On a drone's gimbal, a camera stands on a shelf and is held by its tripod screw. A second holder must press on its top so that it can't rock when it points straight down.

Datum: the inner face of the upright cradle plate, level with the tilt axis.
- The cradle plate is 3 mm thick. Two vertical slots for M3 screws lie 9 mm ahead of and 9 mm behind the axis; the holder is set in height there.
- The camera's flat top begins 14 mm from the plate. Its viewfinder hump begins 40 mm from it. The camera's front face is 8 mm ahead of the axis.
- A rubber pad, 18 × 22 × 1.5 mm, goes between holder and camera, centred 26 mm from the plate and 8 mm behind the axis.
- Upward load at the pad: 20 N.
- It comes off whenever the camera does.
- Needed: 200 a year.

The holder is a short cantilever from the cradle plate. 20 N at 26 mm is 0.52 N m, which hardly stresses a 6 mm plate; the thickness is there for the screws. Two M3 threads run 8 mm deep into its edge, with 1.5 mm of metal above and below each.

It is milled from 6061-T6 plate as one flat outline, then tapped in the edge in a jig. The root is 28 mm long, so that both screws, 18 mm apart, sit well inside it and keep the clamp square.

The free end stops 36 mm from the cradle plate, 4 mm short of the viewfinder hump. There it is 27 mm deep and covers the whole pad. Its front edge lies 3 mm behind the camera's face. The underside stays flat, so the pad can be stuck on anywhere, and the slots let the crew squeeze it lightly.

The part in CadQuery (millimetres):

```python
"""Top clamp. The cradle plate's inner face is x = 53 and the tilt axis lies at y = -203; ahead is -y, and the underside, which takes the pad, is z = 0."""

import cadquery as cq

THICK_SHEET = 3
HOLLOW_CORNER = 5
GIMBAL_MOTOR = dict(base=10, ring=11, top=27, shaft=8, race=12, wide=3.5, tube=15, seats=(2, 18))  # MR128 bearings
TILT_Y = -203
TILT_BASE_X = 83
EDGE_THREAD = 8
CRADLE_T = THICK_SHEET
CRADLE_X = TILT_BASE_X - GIMBAL_MOTOR["top"] - CRADLE_T
CAMERA_FRONT = -211
SHELF_T, CRADLE_SCREWS = 6, 9
TOP_CLAMP_X = 17

CRADLE_EDGE_SCREWS = [(TILT_Y + k * CRADLE_SCREWS, 0) for k in (-1, 1)]


def edge_tapped(plate):
    """M3 holes in the edge of the plate that meets the cradle."""
    return (
        plate.copyWorkplane(cq.Workplane("YZ", origin=(CRADLE_X, 0, SHELF_T / 2)))
        .pushPoints(CRADLE_EDGE_SCREWS)
        .hole(3, EDGE_THREAD)
        .pushPoints(CRADLE_EDGE_SCREWS)
        .hole(2.5, EDGE_THREAD + 1.5)
    )


front, back = TILT_Y - CRADLE_SCREWS - 5, TILT_Y + CRADLE_SCREWS + 5
outline = [(CRADLE_X, front), (CRADLE_X - 11, front), (CRADLE_X - 15, CAMERA_FRONT + 3), (TOP_CLAMP_X, CAMERA_FRONT + 3), (TOP_CLAMP_X, CAMERA_FRONT + 30), (CRADLE_X - 14, CAMERA_FRONT + 30), (CRADLE_X, back)]

# the one corner that points inward takes the radius HOLLOW_CORNER
hollow = cq.selectors.NearestToPointSelector((*outline[2], SHELF_T / 2))
plate = (
    cq.Workplane("XY")
    .polyline(outline)
    .close()
    .extrude(SHELF_T)
    .edges(cq.selectors.StringSyntaxSelector("|Z") - hollow)
    .fillet(2)
    .edges(hollow)
    .fillet(HOLLOW_CORNER)
)

result = edge_tapped(plate)
```
